This spring winds the cord back into a pocket mirror's reel, some 11,000 times in its life. The cord runs on a drum at 15.4 mm radius, which turns 4.1 times over the full travel. Retracted, the spring must pull with at least 0.4 N, so that the mirror doesn't sag; at full travel it may pull with 2 N at most. It can be preloaded at assembly. The inner end is held by a fixed post on the axis, 5 mm across, with a 1.2 mm slot right through it. The outer end turns with the drum: it can hold on to a round wall, 10.4 mm in inner radius and 0.9 mm thick, with a 1.2 mm slit. The chamber is 5.5 mm high. Sweat and rain can get in. The order is for 50,000 a year.

A flat spiral fits the chamber and gives many turns at a gentle rate. Because of the damp I use extra-hard 301 stainless strip, with a proof stress over 1,600 MPa.

The strip is 5 mm wide, which leaves 0.5 mm of the chamber's height, 0.15 mm thick and about 980 mm long. Its torque is EIθ/L. Preloaded by five turns, it gives 190,000 × 0.00141 × 31.4/980 = 8.6 N·mm, or 0.56 N at the cord. At full travel, nine turns give 1.0 N. The stress is then about 830 MPa, roughly half the proof stress; life is still to be tested.

The inner end is a straight of about 5 mm that lies through the post's slot, with a bend on either side to keep it there. The outer end turns back through 180 degrees round the wall, with a 1.5 mm leg. These bends have a mean radius of 0.675 mm, 4.5 thicknesses, so that hard strip can take them. The strip is hooked, coiled and stress relieved. The program draws the spring at rest in the reel, with the five turns of preload wound in: about 20 turns in all. So it must be coiled with about 15. Free, it's then wider than the chamber; it goes in partly wound, and those turns count towards the five. At full travel it has about 25 turns. Wound solid on the post, 980 mm would reach a radius of √(2.5² + 980 × 0.15/π) = 7.3 mm, which is 32 turns at most, and the bends take up some of these. A spring coiled to the drawn shape would need nearly 30, and could bind before the cord is fully out.

CAD program (CadQuery, mm):

```python
"""Rewind spring, drawn at rest in the reel with its five turns of preload wound in, not as coiled.
The post's axis is z, and z = 0 is the middle of the strip's width."""

from math import asin, copysign, cos, degrees, radians, sin
import cadquery as cq

POST_D, POST_SLOT = 5, 1.2
DRUM_D = 30
DRUM_WALL = 1.2
KNOT_ROOM = 2.5
CHAMBER_WALL = 0.9
STRIP_T, STRIP_W = 0.15, 5  # pulls the cord with 0.55 N at rest and 1 N at full stroke, at 460 to 840 MPa
SPIRAL_R = 5.2
SPIRAL_TURNS = 20
HOOK_R, HOOK_LEG = 4.5 * STRIP_T, 1.5
DRUM_IN = DRUM_D / 2 - DRUM_WALL
CHAMBER_R = DRUM_IN - KNOT_ROOM - CHAMBER_WALL
TAIL_R = POST_D / 2 + 0.25
SLOT_ANGLE = degrees(asin((POST_SLOT / 2 + HOOK_R - STRIP_T / 2) / TAIL_R))
TAIL_HALF = TAIL_R * cos(radians(SLOT_ANGLE))


def way(angle):
    return cq.Vector(cos(radians(angle)), sin(radians(angle)), 0)


def bent(start, heading, steps):
    """Centre line of bent stock, as the point and heading at its start and at the middle and end of each step.
    A step is a straight's length, or (radius, angle), positive to the left."""
    at = start
    stations = [(at, heading)]
    for step in steps:
        if isinstance(step, tuple):
            radius, angle = copysign(step[0], step[1]), step[1]
            centre = at + way(heading + 90) * radius
            for turned in (heading + angle / 2, heading + angle):
                stations.append((centre - way(turned + 90) * radius, turned))
        else:
            for length in (step / 2, step):
                stations.append((at + way(heading) * length, heading))
        at, heading = stations[-1]
    return stations


def draw_side(outline, points, steps):
    """Draw one side of the strip from its first point on."""
    for mid, end, step in zip(points[1::2], points[2::2], steps):
        if isinstance(step, tuple):
            outline = outline.threePointArc(mid, end)
        else:
            outline = outline.lineTo(*end)
    return outline


def spiral_steps():
    """Hook and tail for the post's slot, half turns of growing radius, and the hook for the chamber's wall."""
    last = CHAMBER_R + CHAMBER_WALL + STRIP_T / 2 - 2 * HOOK_R
    ends = [TAIL_R + HOOK_R, *[SPIRAL_R + (last - SPIRAL_R) * k / (2 * SPIRAL_TURNS) for k in range(2 * SPIRAL_TURNS + 1)]]
    half_turns = [((a + b) / 2, -180) for a, b in zip(ends, ends[1:])]
    return [(HOOK_R, -90), 2 * TAIL_HALF, (HOOK_R, -90 - SLOT_ANGLE), *half_turns, (HOOK_R, 180), HOOK_LEG]


SPIRAL_START, SPIRAL_HEADING = way(180 + 2 * SLOT_ANGLE) * TAIL_R - way(SLOT_ANGLE) * HOOK_R, 90 + SLOT_ANGLE

steps = spiral_steps()
path = bent(SPIRAL_START, SPIRAL_HEADING, steps)
left = [(at + way(heading + 90) * (STRIP_T / 2)).toTuple()[:2] for at, heading in path]
right = [(at - way(heading + 90) * (STRIP_T / 2)).toTuple()[:2] for at, heading in reversed(path)]

outline = cq.Workplane("XY", origin=(0, 0, -STRIP_W / 2)).moveTo(*left[0])
outline = draw_side(outline, left, steps).lineTo(*right[0])
outline = draw_side(outline, right, steps[::-1]).close()
spring = outline.extrude(STRIP_W)

result = spring
```
